- Bottom half of the body of a 41 g indoor toy quadcopter; it also stands on the floor.
- Datum: craft centre on the floor; x across, y to the tail, z up (mm).
- Four motors, 7.0 × 16, at (±26.5, ±26.5), undersides at z 15.2. They need cooling air; two 0.5 leads leave below each for the middle.
- Upper half meets it at z 24, with two latches per motor (sills at z 22.3) and 1.4 × 5 screws from below at (±17, ±6). Ahead of y -21 it comes down round the nose instead, as a skirt to z 15.1.
- Two 3.4 rods turn at 600 rpm on y 0, z 24, and leave at the sides. A collar on each, 5 across, ends at x ±19.35 and passes sideways knocks to the shell.
- Circuit board: underside z 15.9, locating holes 1.6 at (-7.7, 21.5) and (10.4, -10.9); gearbox screws pass at (±5.2, -13), and the gearbox's 1.5 peg at (-4.15, 12.2).
- Battery socket hangs from the board through the floor: x ±3.1, y -15.7 to -8.2. Charge socket's mouth is in the tail wall: x ±4, z 16.45 to 19.4, ending at y 27.95.
- Battery cover closes against z 14.5, with hooks at (±6.4, 25); its M1.6 insert, 3 long for a 2.6 hole, is at (0, -28).
- Loads: 0.2 N thrust per motor; 1 m drop, 0.4 J.
- 100,000 a year.

The shell has to join motors, feet and bearings at very little mass. Moulding them as one piece of ABS, with 0.9 mm walls and 1° of draft, leaves no joints to work loose in a drop.

Each motor stands on a shoulder in a cup. The bore is 6.95 mm for the lowest 2.2 mm only, then opens, so the can presses in without a long scrape. Six slots per cup let air reach the can and run out downward, in the mould's draw. The legs below are hollow and taper to about 5.4 mm above a rounded foot. A groove in each cup leads the wires up into the hollow arm.

The rods run in half bosses bored 3.65 mm, which leaves 0.25 mm of play. Saddles further in are 0.15 mm wider and touch only in a knock. Two pegs place the board on its pads. The insert is set from inside onto a shoulder, so that tightening the cover's screw pulls it home instead of out.

CAD program (FreeCAD, mm):

```python
"""Lower shell."""

import math
import FreeCAD as App
import Part
from FreeCAD import Vector

WALL, DRAFT = 0.9, 1
SEAM, FLOOR, TOP = 24, 14.5, 32.8
SPINE = 11.1
TAIL = 28.3
NOSE = -35.3
NOSE_HALF = 6.6
NOSE_CORNER = (10.6, -29.2)
NOSE_INSIDE = -33.3
SKIRT_END = -21
SHOULDER = 15.3
SHOULDER_FRONT = -16.5
SHOULDER_REAR = 17.5
BILGE, BILGE_TOP = 12.8, 20.3  # underside
CHEEK_R = 20.7
CHEEK_BOTTOM = 19.8
BOSS_D, BOSS_END = 7.6, 22.3
ARM_W = 5
ARM_BOTTOM = 20.5
ARM_ROOT = 16
ARM_BLEND = 0.9
ROTOR = 26.5
POD_D = 9.4
POD_BOTTOM = 14
LEG_D, FOOT_D = 6.6, 5.3
SLOT_W = 1.2
SLOT_ROOT = 3.35
SLOT_ANGLES = (28, 85, 138)
CUP_SLOT_END = 21.5
LATCH_ANGLE = 72
LATCH_W = 4.6
LATCH_BAR = 1.1
LATCH_SILL = 22.3
BARB = 0.25
LATCH_GAP = 0.2
LATCH_PLAY = 0.05
BARB_SLOPE = 35
LUG_CREST = LATCH_SILL + LATCH_PLAY + BARB * math.tan(math.radians(BARB_SLOPE))
SCALLOP = App.Placement(Vector(NOSE_CORNER[0] - 2.4, NOSE_CORNER[1] - 0.4, 0), App.Rotation(Vector(0, 0, 1), -33))  # its +x points out through the skirt
DIAGONAL = ROTOR * math.sqrt(2)
CORNERS = [(-1, -1), (1, -1), (1, 1), (-1, 1)]
PODS = [App.Placement(Vector(a * ROTOR, b * ROTOR, 0), App.Rotation(Vector(0, 0, 1), math.degrees(math.atan2(b, a)))) for a, b in CORNERS]  # a pod's +x points outward
HEAD_D = 2.7
CLEAR_D = 1.6
SCREW_BOSS = 3.2
SHELL_SCREWS, SHELL_SEAT, SHELL_SPIGOT = [(a * 17, b * 6) for a, b in CORNERS], 21.6, 22.6
CARRIER_SCREWS = [(-5.2, -13), (5.2, -13)]
COVER_SCREW = (0, -28)
COVER_SCREW_D = 1.6
INSERT_D, INSERT_L, INSERT_Z = 2.6, 3, 17.5  # INSERT_D is the hole that the insert's maker asks for; the 3.0 knurl melts into its wall and isn't drawn
MOTOR_D = 7
MOTOR_Z = 15.2
GRIP = 2.2
PIP_D = 0.9
PIP_H = 0.2
PIP_PITCH = 1.5
ARM_PIP = -9
ROD_D = 3.4
THRUST_X = 19.5
SADDLE_X = 14
BAY_RIGHT = -3.2
END_PLAY = 0.15
PAWL_Y = 9.2
PAWL_W = 1.6
SPRING_AT = (BAY_RIGHT - END_PLAY - PAWL_W / 2, PAWL_Y + 3)
BOARD_Z = 15.9
BOARD_T = 0.8
WING_Y = 13
BOARD_FRONT = -32.4
BOARD_TOP = BOARD_Z + BOARD_T
BOARD_PEGS = [(-7.7, 21.5), (10.4, -10.9)]
SWITCH_AT = (1, 8.8)
SOCKET_Y = -9.5
SOCKET_W = 6.2
SOCKET_BACK = 1.3
SOCKET_MOUTH = 6.2
PORT_W = 7.5
PORT_FLARE = 0.25
COVER_REAR = 25.8
COVER_WALL = 1.1
HOOK_X = 6.4
HOOK_W = 2.6
HOOK_TOE = 1

ORIGIN, X_AXIS, Z_AXIS = Vector(0, 0, 0), Vector(1, 0, 0), Vector(0, 0, 1)
XY = App.Rotation()
XZ = App.Rotation(X_AXIS, 90)  # normal -y
YZ = App.Rotation(Vector(1, 1, 1), 120)  # normal +x


def lean(height, angle=DRAFT):
    return height * math.tan(math.radians(angle))


def both_sides(points):
    """A closed outline from its right half."""
    return [*points, *[(-x, *rest) for x, *rest in reversed(points) if x]]


def outline(points, inset=0.0):
    """A polygon, drawn in by inset; a point's third number rounds that corner."""
    corners = [Vector(p[0], p[1], 0) for p in points]
    sides = list(zip(corners, corners[1:] + corners[:1]))
    ways = [(b - a).normalize() for a, b in sides]
    shift = math.copysign(inset, sum(a.x * b.y - a.y * b.x for a, b in sides))
    bends = []
    for point, corner, u, v in zip(points, corners, ways[-1:] + ways[:-1], ways):
        corner = corner + Vector(-u.y - v.y, u.x + v.x, 0) * (shift / (1 + u.dot(v)))
        radius = point[2] - inset if len(point) > 2 else 0
        if radius > 0:
            half = u.getAngle(v) / 2
            reach = radius * math.tan(half)
            middle = corner + (v - u).normalize() * (radius / math.cos(half) - radius)
            bends.append((corner - u * reach, middle, corner + v * reach))
        else:
            bends.append((corner,))
    edges = []
    for bend, following in zip(bends, bends[1:] + bends[:1]):
        if len(bend) == 3:
            edges.append(Part.Arc(*bend).toShape())
        edges.append(Part.LineSegment(bend[-1], following[0]).toShape())
    return Part.Face(Part.Wire(edges))


def oblong(x0, x1, y0, y1, radius=0.0):
    return [(x0, y0, radius), (x1, y0, radius), (x1, y1, radius), (x0, y1, radius)]


def slot_overall(x, y, length, width):
    """A round-ended outline along x."""
    r = width / 2
    a = length / 2 - r
    p = [Vector(x - a, y - r, 0), Vector(x + a, y - r, 0), Vector(x + a, y + r, 0), Vector(x - a, y + r, 0)]
    return Part.Face(Part.Wire([
        Part.LineSegment(p[0], p[1]).toShape(),
        Part.Arc(p[1], Vector(x + a + r, y, 0), p[2]).toShape(),
        Part.LineSegment(p[2], p[3]).toShape(),
        Part.Arc(p[3], Vector(x - a - r, y, 0), p[0]).toShape(),
    ]))


def slab(x0, x1, y0, y1, z0, z1):
    return Part.makeBox(abs(x1 - x0), abs(y1 - y0), abs(z1 - z0), Vector(min(x0, x1), min(y0, y1), min(z0, z1)))


def post(x, y, d, start, end, taper=0.0):
    """A round boss or hole along z, d across at start."""
    height, base, way = abs(end - start), Vector(x, y, start), Vector(0, 0, math.copysign(1, end - start))
    if taper:
        return Part.makeCone(d / 2, d / 2 - lean(height, taper), height, base, way)
    return Part.makeCylinder(d / 2, height, base, way)


def axle(y, d, x0, x1, z=SEAM):
    """A round body or bore along x."""
    return Part.makeCylinder(d / 2, abs(x1 - x0), Vector(min(x0, x1), y, z), X_AXIS)


def drafted(points, start, end, taper=DRAFT, inset=0.0):
    """A plan outline raised or sunk from start to end; it narrows as it goes."""
    near = outline(points, inset).OuterWire.translated(Vector(0, 0, start))
    far = outline(points, inset + lean(abs(end - start), taper)).OuterWire.translated(Vector(0, 0, end))
    return Part.makeLoft([near, far], True, True)


def prism(plane, face, start, end):
    """An outline drawn on that plane, run along its normal."""
    normal = plane.multVec(Z_AXIS)
    return face.transformed(App.Placement(normal * start, plane).toMatrix()).extrude(normal * (end - start))


def turned(points):
    """A body of revolution about z from its (r, z) outline."""
    return outline(points).rotated(ORIGIN, X_AXIS, 90).revolve(ORIGIN, Z_AXIS, 360)


def bore(x, y, d, start, end, lead=0.2):
    """A hole along z with a lead-in at start."""
    way = math.copysign(1, end - start)
    return turned([(0, start), (d / 2 + lead, start), (d / 2, start + way * lead * 1.5), (d / 2, end), (0, end)]).translated(Vector(x, y, 0))


def pair(*shapes):
    """The shapes and their mirror images on the left."""
    return [*shapes, *[s.mirror(ORIGIN, X_AXIS) for s in shapes]]


def at_pods(shape):
    return [shape.transformed(place.toMatrix()) for place in PODS]


def spine_plan():
    return both_sides([(NOSE_HALF - 0.7, NOSE - 1, 1.4), (*NOSE_CORNER, 2.5), (SPINE, SKIRT_END + 3.5), (SPINE, TAIL, 2.5)])


def shoulder_plan():
    return both_sides([(SPINE - 3, SHOULDER_FRONT - 3.9), (SHOULDER, SHOULDER_FRONT, 1.4), (SHOULDER, SHOULDER_REAR, 1.4), (SPINE - 3, SHOULDER_REAR + 2.5)])


def arm(t, end):
    """Half an arm, from the seam up or down to end, in its pod's frame."""
    way, half = math.copysign(1, end - SEAM), ARM_W / 2 - t
    section = outline(both_sides([(half, SEAM), (half - lean(abs(end - SEAM), 2), end - way * t, (1.5 if way > 0 else 1.2) - t)]))
    return prism(YZ, section, ARM_ROOT - DIAGONAL - t, -POD_D / 2 - 0.2 if t else -MOTOR_D / 2 - 0.2)


def bilge(t):
    return prism(XZ, outline(both_sides([(BILGE, FLOOR, 1.3), (SHOULDER + 0.5, BILGE_TOP), (SHOULDER + 0.5, SEAM + 2)]), t), -TAIL, -SKIRT_END)


def lower_body(t):
    """Keel, shoulders, cheeks and arms below the seam, t under their skin."""
    keel = outline(both_sides([(SPINE - lean(SEAM - FLOOR) + 0.05, FLOOR, 1.3), (SPINE + 0.6, SEAM + 2)]), t)
    rocker = outline(both_sides([(WING_Y, FLOOR - 0.5), (TAIL - 5, FLOOR + 5), (TAIL - 5, SEAM + 2)]), t)
    cheek = turned([(0, SEAM), (CHEEK_R - t, SEAM), (CHEEK_R - t - 0.1, CHEEK_BOTTOM + t, 1.2 - t), (0, CHEEK_BOTTOM + t)])
    body = drafted(spine_plan(), SEAM, FLOOR - 1, inset=t).common(prism(XZ, keel, -TAIL - 2, -SKIRT_END - 0.1))
    shoulders = drafted(shoulder_plan(), SEAM, FLOOR - 1, inset=t).common(bilge(t)).common(prism(YZ, rocker, -CHEEK_R, CHEEK_R))
    body = body.fuse(shoulders).removeSplitter()
    body = body.fuse(pair(cheek.common(slab(SHOULDER - 2 - t, CHEEK_R + 1, -CHEEK_R, CHEEK_R, FLOOR, SEAM)))).removeSplitter()
    return body.fuse(at_pods(arm(t, ARM_BOTTOM))).removeSplitter()


def rod_bosses(z0, z1):
    """The halves of both round bosses that lie between two heights."""
    profile = outline([(CHEEK_R - 1.5, 0), (BOSS_END + 0.1, 0), (BOSS_END, BOSS_D / 2, 0.8), (CHEEK_R - 1.5, BOSS_D / 2 - 0.1)])
    boss = profile.revolve(ORIGIN, X_AXIS, 360).translated(Vector(0, 0, SEAM))
    return pair(boss.common(slab(0, 30, -10, 10, z0, z1)))


def rod_bore():
    """The rods run in the bosses; they have more room in the saddles, which only catch them in a knock."""
    return axle(0, ROD_D + 0.25, -BOSS_END - 1, BOSS_END + 1).fuse(axle(0, ROD_D + 0.4, -SADDLE_X - 1, SADDLE_X + 1))


def rod_supports(root, end):
    """On each side, a saddle that rises from root to the seam, and a thrust pad for the rod's collar that reaches to end."""
    lead_in = SEAM + math.copysign(0.4, end - SEAM)
    pad = outline([(THRUST_X, end), (THRUST_X, lead_in), (THRUST_X + 0.25, SEAM), (THRUST_X + 0.6, SEAM), (THRUST_X + 0.6, end)])
    saddle = drafted(oblong(SADDLE_X - 0.5, SADDLE_X + 0.5, -3.6, 3.6), root, SEAM, 0.6)
    return pair(saddle.common(bilge(WALL / 2)), prism(XZ, pad, -3.3, 3.3))


def port_notch():
    """The opening in the tail for the charge socket's flange."""
    half = PORT_W / 2 + PORT_FLARE + 0.25
    return drafted(oblong(-half, half, TAIL - WALL - 0.5, TAIL + 0.5), SEAM, BOARD_TOP - PORT_FLARE - 0.1)


def pips(count, x):
    """Where the pips that mark a rotor's hand lie along a blade or an arm."""
    return [x + k * PIP_PITCH for k in range(count)]


def blended(pod, end):
    """A pod's half with the stub of its arm, rounded into each other."""
    stub = arm(0, end).common(slab(-POD_D / 2 - 2 * ARM_BLEND, 0, -ARM_W, ARM_W, 0, TOP))
    body = pod.fuse(stub).removeSplitter()
    joint = []
    for edge in body.Edges:
        c = edge.CenterOfMass
        if c.x < 0 and end - 0.1 < c.z < SEAM - 0.1 and math.hypot(c.x, c.y) < POD_D / 2 + 0.05:
            joint.append(edge)
    return body.makeFillet(ARM_BLEND, joint)


def pod_slots(closed, mouth):
    """Six cooling slots, round at their closed end and drafted toward their mouth."""
    shape = outline(both_sides([(SLOT_W / 2 - 0.05, closed, 0.4), (SLOT_W / 2 + lean(abs(mouth - closed)), mouth)]))
    slot = prism(YZ, shape, SLOT_ROOT, POD_D / 2 + ARM_BLEND)
    return [slot.rotated(ORIGIN, Z_AXIS, way * angle) for angle in SLOT_ANGLES for way in (1, -1)]


def at_latches(shape):
    return [shape.rotated(ORIGIN, Z_AXIS, way * LATCH_ANGLE) for way in (1, -1)]


def latch_lug():
    root, crest, half = POD_D / 2 - 0.3, POD_D / 2 + LATCH_GAP + BARB, LATCH_W / 2 - LATCH_BAR - 0.15
    ramp = turned([(root, LUG_CREST - lean(crest - root, BARB_SLOPE)), (crest, LUG_CREST), (crest, LUG_CREST + 0.3), (root + 0.2, SEAM), (root, SEAM)])
    return ramp.rotated(ORIGIN, Z_AXIS, 180).common(slab(0, POD_D, -half, half, 0, TOP))


def pod_cup():
    """The slotted cup under a motor, with its leg, lugs and lead duct."""
    r = POD_D / 2
    duct = drafted([(-r - 0.35, -1.6, 0.9), (0, -1.6), (0, 1.6), (-r - 0.35, 1.6, 0.9)], ARM_BOTTOM + 0.5, POD_BOTTOM - 4)
    duct = duct.common(prism(XZ, outline([(-1, POD_BOTTOM - 3.5), (0.9 - LEG_D / 2, POD_BOTTOM - 3.5), (-r - 1, POD_BOTTOM + 0.8), (-r - 1, SEAM), (-1, SEAM)]), -2, 2))
    cup = blended(turned([(0, 0), (FOOT_D / 2, 0, 1.5), (LEG_D / 2, POD_BOTTOM), (r - lean(SEAM - POD_BOTTOM), POD_BOTTOM, 0.8), (r, SEAM), (0, SEAM)]), ARM_BOTTOM)
    cup = cup.cut(pod_slots(CUP_SLOT_END, POD_BOTTOM - 0.5))
    cup = cup.fuse(duct).removeSplitter()
    return cup.fuse(at_latches(latch_lug())).removeSplitter()


def cup_room():
    """The motor's press seat, the hollow leg and the groove that takes the leads up to the arm."""
    seat, r, sill = MOTOR_D / 2 - 0.025, POD_D / 2, ARM_BOTTOM + WALL
    way = outline([(0, MOTOR_Z - 2.3), (-2.3, MOTOR_Z - 2.3), (-4.15, MOTOR_Z - 0.6), (-4.25, sill), (-r - 0.5, sill), (-r - 0.5, SEAM), (0, SEAM)])
    room = turned([(0, WALL), (FOOT_D / 2 - WALL, WALL, 0.6), (LEG_D / 2 - WALL, MOTOR_Z), (seat, MOTOR_Z), (seat, MOTOR_Z + GRIP), (seat + 0.04, MOTOR_Z + GRIP + 0.3), (seat + 0.11, SEAM - 0.4), (seat + 0.3, SEAM), (0, SEAM)])
    groove = prism(XZ, way, -1, 1).common(drafted(oblong(-r - 1, 1, -0.8, 0.8), SEAM, POD_BOTTOM - 2))
    return room.fuse(groove).removeSplitter()


def screw_wells():
    """Where the shell screws' heads sink into the cheeks."""
    return [post(x, y, HEAD_D + 0.35, CHEEK_BOTTOM - 1, SHELL_SEAT, DRAFT) for x, y in SHELL_SCREWS]


def cover_screw_hole():
    return post(*COVER_SCREW, COVER_SCREW_D + 0.4, FLOOR, INSERT_Z)


deck = FLOOR + WALL
part = lower_body(0)
part = part.fuse(at_pods(pod_cup())).removeSplitter()
part = part.fuse(rod_bosses(FLOOR, SEAM)).removeSplitter()
part = part.cut(lower_body(WALL))
part = part.fuse(rod_supports(deck, CHEEK_BOTTOM + 0.6)).removeSplitter()
part = part.cut([*at_pods(cup_room()), rod_bore(), port_notch()])
part = part.fuse([post(x, 0, PIP_D, ARM_BOTTOM, ARM_BOTTOM - PIP_H, 15).transformed(place.toMatrix()) for k, place in enumerate(PODS) for x in pips(1 + k % 2, ARM_PIP)])

# floor under the nose, inside the upper half's skirt
nose_floor = prism(XY, outline(spine_plan(), WALL + 0.05), FLOOR, deck)
part = part.fuse(nose_floor.common(slab(-SPINE, SPINE, NOSE_INSIDE + 0.2, SKIRT_END + 0.1, 0, TOP))).removeSplitter()
tongue = Part.makePolygon([SCALLOP.multVec(Vector(x, y, FLOOR)) for x, y in [(0, -0.7), (1.7, -0.7), (1.7, 0.7), (0, 0.7), (0, -0.7)]])
part = part.fuse(pair(Part.Face(tongue).extrude(Vector(0, 0, deck - FLOOR)))).removeSplitter()  # tongues that locate the skirt

# screw bosses with sockets for those of the upper shell
part = part.fuse([post(x, y, 4.8, CHEEK_BOTTOM + 0.6, SEAM, 0.6) for x, y in SHELL_SCREWS]).removeSplitter()
part = part.cut([bore(x, y, 3.1, SEAM, SHELL_SPIGOT, 0.15) for x, y in SHELL_SCREWS])
part = part.cut([*screw_wells(), *[post(x, y, CLEAR_D, SHELL_SEAT, SHELL_SPIGOT) for x, y in SHELL_SCREWS]])

# pads, ribs and pegs for the board
pads = [post(x, y, SCREW_BOSS, deck, BOARD_Z) for x, y in [*CARRIER_SCREWS, *BOARD_PEGS, SPRING_AT]]
ribs = [prism(XY, slot_overall(x, y, 11, 0.8), deck, BOARD_Z) for x, y in [(0, SWITCH_AT[1]), (0, BOARD_FRONT + 0.9), (3.5, BOARD_PEGS[0][1])]]
part = part.fuse(pads + ribs).removeSplitter()
peg = turned([(0, BOARD_Z), (0.7, BOARD_Z), (0.7, BOARD_TOP + 0.2), (0.4, BOARD_TOP + 0.7), (0, BOARD_TOP + 0.7)])
part = part.fuse([peg.translated(Vector(x, y, 0)) for x, y in BOARD_PEGS]).removeSplitter()

# the insert is set from inside, so that its screw draws it onto a shoulder
part = part.fuse(post(*COVER_SCREW, 2 * INSERT_D, deck, INSERT_Z + INSERT_L + 0.3, 0.6)).removeSplitter()
part = part.cut([bore(*COVER_SCREW, INSERT_D, INSERT_Z + INSERT_L + 0.3, INSERT_Z), cover_screw_hole()])

# window for the battery socket, slots for the cover's hooks, holes for the gearbox's screws and peg
window = outline(oblong(-SOCKET_W / 2 - 0.2, SOCKET_W / 2 + 0.2, SOCKET_Y - SOCKET_MOUTH - 0.2, SOCKET_Y + SOCKET_BACK + 0.2, 0.3))
hook_slot = slab(HOOK_X - HOOK_W / 2 - 0.15, HOOK_X + HOOK_W / 2 + 0.15, COVER_REAR - COVER_WALL - HOOK_TOE - 0.4, COVER_REAR + 0.05, FLOOR, BOARD_Z)
holes = [post(x, y, CLEAR_D, FLOOR, BOARD_Z) for x, y in [*CARRIER_SCREWS, SPRING_AT]]
part = part.cut([prism(XY, window, FLOOR, BOARD_Z), *pair(hook_slot), *holes])

result = part.removeSplitter()
Part.show(result)
```
